The welding torch's shock sensor hangs from an aluminium bracket on three M5 screws. Welding voltage must not reach the robot through them, so each needs an insulator that also locates the sensor. That makes 900 a year.

Along one screw, from the seat under its head: 9 mm of bracket with an 8 mm reamed hole, a 6 mm insulating plate with an 8.2 mm hole, then the sensor, whose face has an 8 mm counterbore 3 mm deep. Above the seat the bracket has a 16.5 mm counterbore, 11 mm deep. The screw's head is 8.5 mm across and 5 mm high, on a captive washer 10 x 1 mm.

The screws stand in a row, 21 mm apart. A snagged cable can drag the sensor sideways with 150 N, at a plug 91 mm along the row from the middle screw. Expect heat from the arc, and metal dust that settles on everything.

Phenolic laminate insulates, stands the heat and doesn't creep under a screw as softer plastics do. It turns cleanly from rod.

The shank is 7.97 mm, a close slip fit in bracket and sensor. It is 17.5 mm long: through 9 and 6 mm, then 2.5 mm into the 3 mm counterbore, so it locates the sensor but never bottoms. A 5.3 mm bore clears the screw. A snag also turns the sensor about its middle screw, so without friction an outer bush would bear 150 / 3 + 150 x 91 / 42 = 375 N. Its 28 mm² would see 13 MPa in shear. The plate's wider hole leaves the shank free over 6 mm, so it would bend too: 375 N x 7 mm on a section modulus of 40 mm³ makes 66 MPa, where the laminate bears about 100 MPa cold and less when hot. So the screws' grip must carry the snag. Tightened to 3 N m, each clamps with about 3 kN, and at a friction of 0.2 holds 600 N.

Round the head the bush becomes a cup, 16 mm outside and 11 mm inside, on a 4 mm floor. The washer fits with 0.5 mm all round. The rim is 13 mm high and stands 2 mm above the bracket, with the head 3 mm below it, so settled dust has to climb a wall before it can bridge screw and bracket.

The part in build123d (millimetres):

```python
"""Sensor bush."""

import math
from typing import NamedTuple
from build123d import *

SLIP = 0.03
LEAD = 0.5  # lead-in chamfer


def corners(points):
    """The path through points (x, y) or (x, y, r), where a positive r rounds the corner and a negative one chamfers it."""
    path = []
    for before, point, after in zip(points[-1:] + points[:-1], points, points[1:] + points[:1]):
        here, r = Vector(point[:2]), point[2] if len(point) > 2 else 0
        back, on = (Vector(before[:2]) - here).normalized(), (Vector(after[:2]) - here).normalized()
        half = math.radians(back.get_angle(on)) / 2
        leg = r / math.tan(half) if r > 0 else -r
        centre = tuple(here + (back + on).normalized() * (r / math.sin(half)))[:2] if r > 0 else None
        path.append((tuple(here + back * leg)[:2], tuple(here + on * leg)[:2], centre, math.copysign(1, on.cross(back).Z)))
    return path


def oblong(x0, x1, y0, y1, r):
    return corners([(x0, y0, r), (x1, y0, r), (x1, y1, r), (x0, y1, r)])


def outline(path):
    """The face inside a path."""
    if len(path) == 2 and path[0][2] == path[1][2]:
        return Face(Wire.make_circle(math.dist(path[0][0], path[0][2]), Plane(path[0][2])))
    edges = []
    for (start, end, centre, turn), following in zip(path, path[1:] + path[:1]):
        if centre:
            edges.append(Edge.make_tangent_arc(start, Vector(centre[1] - start[1], start[0] - centre[0]) * turn, end))
        elif math.dist(start, end) > 1e-6:
            edges.append(Edge.make_line(start, end))
        if math.dist(end, following[0]) > 1e-6:
            edges.append(Edge.make_line(end, following[0]))
    face = Face(Wire(edges))
    return face if face.normal_at().Z > 0 else -face


def turned(points, plane=Plane.XY):
    """The solid of revolution of a half section (r, z) about the plane's normal."""
    with BuildPart() as part:
        revolve(Plane.XZ * outline(corners(points)), Axis.Z)
    return plane * part.part.solid()


def barrel(d, start, end, plane=Plane.XY, bore=0):
    return turned([(bore / 2, start), (d / 2, start), (d / 2, end), (bore / 2, end)], plane)


class Flat(NamedTuple):
    """A face milled right across."""
    plane: Plane


class Pocket(NamedTuple):
    """A milled pocket (x0, x1, y0, y1, corner radius), whose floor lies in the plane."""
    plane: Plane
    size: tuple
    height: float


class Seat(NamedTuple):
    """A bore or spot face that runs down from the plane; cored is the hole that is there before it."""
    plane: Plane
    d: float
    depth: float
    cored: float = 0
    fit: bool = False
    lead: float = 0


class Bore(NamedTuple):
    """Roughed seats that lie in line, finished in one pass from the plane."""
    plane: Plane
    d: float
    depth: float


class Spigot(NamedTuple):
    """A round register that stands on the plane, cleared out to outer."""
    plane: Plane
    d: float
    height: float
    outer: float


def cutters(cut, reach=900):
    """The metal that a feature takes away."""
    if isinstance(cut, Flat):
        return [cut.plane * Solid.make_box(2 * reach, 2 * reach, reach, Plane((-reach, -reach, 0)))]
    if isinstance(cut, Pocket):
        return [cut.plane * Solid.extrude(outline(oblong(*cut.size)), (0, 0, cut.height))]
    if isinstance(cut, Seat):
        r = cut.d / 2
        return [turned([(0, 0), (r + cut.lead, 0), *[(r, -cut.lead)] * bool(cut.lead), (r, -cut.depth), (0, -cut.depth)], cut.plane)]
    if isinstance(cut, Bore):
        return [barrel(cut.d, -cut.depth, 0, cut.plane)]
    if isinstance(cut, Spigot):
        return [barrel(cut.outer, 0, cut.height, cut.plane, cut.d)]
    cutter = cut.cutter()
    return [place * cutter for place in cut.places()]


BRACKET_FACE = 100
INSULATOR = 6
BUSH_D, BUSH_CUP, BUSH_CUP_BORE, BUSH_FLOOR, BUSH_RIM, BUSH_SEAT, BUSH_BORE, BUSH_IN = 8, 16, 11, 4, 13, 91, 5.3, 3


def slip(d):
    """Radius of a pilot that slips into a bore of diameter d."""
    return (d - SLIP) / 2


BUSH_END = BUSH_SEAT - BRACKET_FACE - INSULATOR - BUSH_IN + 0.5
SENSOR_BUSH = [(BUSH_BORE / 2, BUSH_END), (slip(BUSH_D), BUSH_END, -LEAD), (slip(BUSH_D), 0), (BUSH_CUP / 2, 0), (BUSH_CUP / 2, BUSH_RIM, -0.3), (BUSH_CUP_BORE / 2, BUSH_RIM), (BUSH_CUP_BORE / 2, BUSH_FLOOR), (BUSH_BORE / 2, BUSH_FLOOR)]
section = SENSOR_BUSH
cuts = ()

with BuildPart() as part:
    revolve(Plane.XZ * outline(corners(section)), Axis.Z)
    for cut in cuts:
        add(cutters(cut), mode=Mode.SUBTRACT)

result = part.part
```
